Each shelf corner of our cart wedges on a split sleeve round the post. Design one half; two identical halves must make a sleeve, put on from the sides by hand and staying there until the shelf comes down.

The post is 25.4 mm across, with ring grooves 0.5 mm deep and 0.8 mm in radius every 25.4 mm. The shelf's steel collar has a tapered bore, 1.5 degrees a side, 29.06 mm at its upper end and 31.16 mm at its lower end, 40 mm apart. Seated, its upper end is 10 mm above the groove in use. Each corner carries up to 160 N downward, and a tap from below must free it. Quantity: 16,000 halves a year, indoors.

At 16,000 a year this is an injection moulding, and one shape for both halves means one tool. ABS is tough enough to be squeezed and snapped.

The outside follows the collar's 1.5 degree taper, from 29 mm at the top to 31.2 mm at the bottom. It is 42 mm long, so it stands 2 mm above the seated collar. An inner rib fills the post's groove 12 mm below the top. The 160 N bears on roughly π x 25 x 0.5 = 39 mm², about 4 MPa.

A 0.6 mm gap between the halves lets the collar squeeze them onto the post. Each half has a tongue on one side, 20 mm down, and one on the other, 32 mm down, with matching notches opposite. The tongues reach 2.5 mm past the middle of the post and so hook behind it by 0.25 mm. That holds the half only until the collar arrives, but it also strips off the mould core while warm. The ends have 1 degree of draft.

The part in FreeCAD (millimetres):

```python
"""Sleeve half."""

from math import radians, tan

import FreeCAD as App
import Part
from FreeCAD import Vector

POST_D = 25.4
GROOVE_R = 0.8
GROOVE_DEEP = 0.5
FIRST_GROOVE = 12  # under the post's top; a sleeve's rib lies as far under its own
SLEEVE_D, SLEEVE_H, SLEEVE_GAP, TAPER = 29, 42, 0.6, 1.5
TONGUE_W, TONGUE_L, TONGUE_PLAY = 8, 2.5, 0.2  # tongues and notches of the sleeve halves
TONGUES = [(POST_D / 2, -20), (-POST_D / 2, -32)]
COLLAR_D = 33.7
DRAFT = 1


def cone_r(depth):
    """Radius of the locking cone so far under the sleeve's top."""
    return SLEEVE_D / 2 + depth * tan(radians(TAPER))


def centred_box(x, z, length, width, height):
    """Box centred on (x, 0, z)."""
    return Part.makeBox(length, width, height, Vector(x - length / 2, -width / 2, z - height / 2))


# drawn at -Y, so that the seam falls in the half that is cut away
profile = Part.makePolygon([
    Vector(0, -POST_D / 2, 0),
    Vector(0, -POST_D / 2, -SLEEVE_H),
    Vector(0, -cone_r(SLEEVE_H), -SLEEVE_H),
    Vector(0, -cone_r(0), 0),
    Vector(0, -POST_D / 2, 0),
])
sleeve = Part.Face(profile).revolve(Vector(0, 0, 0), Vector(0, 0, 1), 360)
# the rib that lies in the post's groove
rib = Part.makeTorus(POST_D / 2 + GROOVE_R - GROOVE_DEEP, GROOVE_R, Vector(0, 0, -FIRST_GROOVE))

# one side; its two tongues reach round the post and snap on it
inset = COLLAR_D / 2 * tan(radians(DRAFT))
side = Part.makeWedge(
    -COLLAR_D / 2, SLEEVE_GAP / 2, -SLEEVE_H,
    -SLEEVE_H + inset, -COLLAR_D / 2 + inset,
    COLLAR_D / 2, SLEEVE_GAP / 2 + COLLAR_D / 2, 0,
    -inset, COLLAR_D / 2 - inset,
)
for x, z in TONGUES:
    side = side.fuse(centred_box(x, z, POST_D / 2, 2 * TONGUE_L, TONGUE_W))
for x, z in TONGUES:
    side = side.cut(
        centred_box(-x, z, POST_D / 2, 2 * (TONGUE_L + SLEEVE_GAP), TONGUE_W + 2 * TONGUE_PLAY)
    )

result = sleeve.fuse(rib).common(side)
Part.show(result)
```
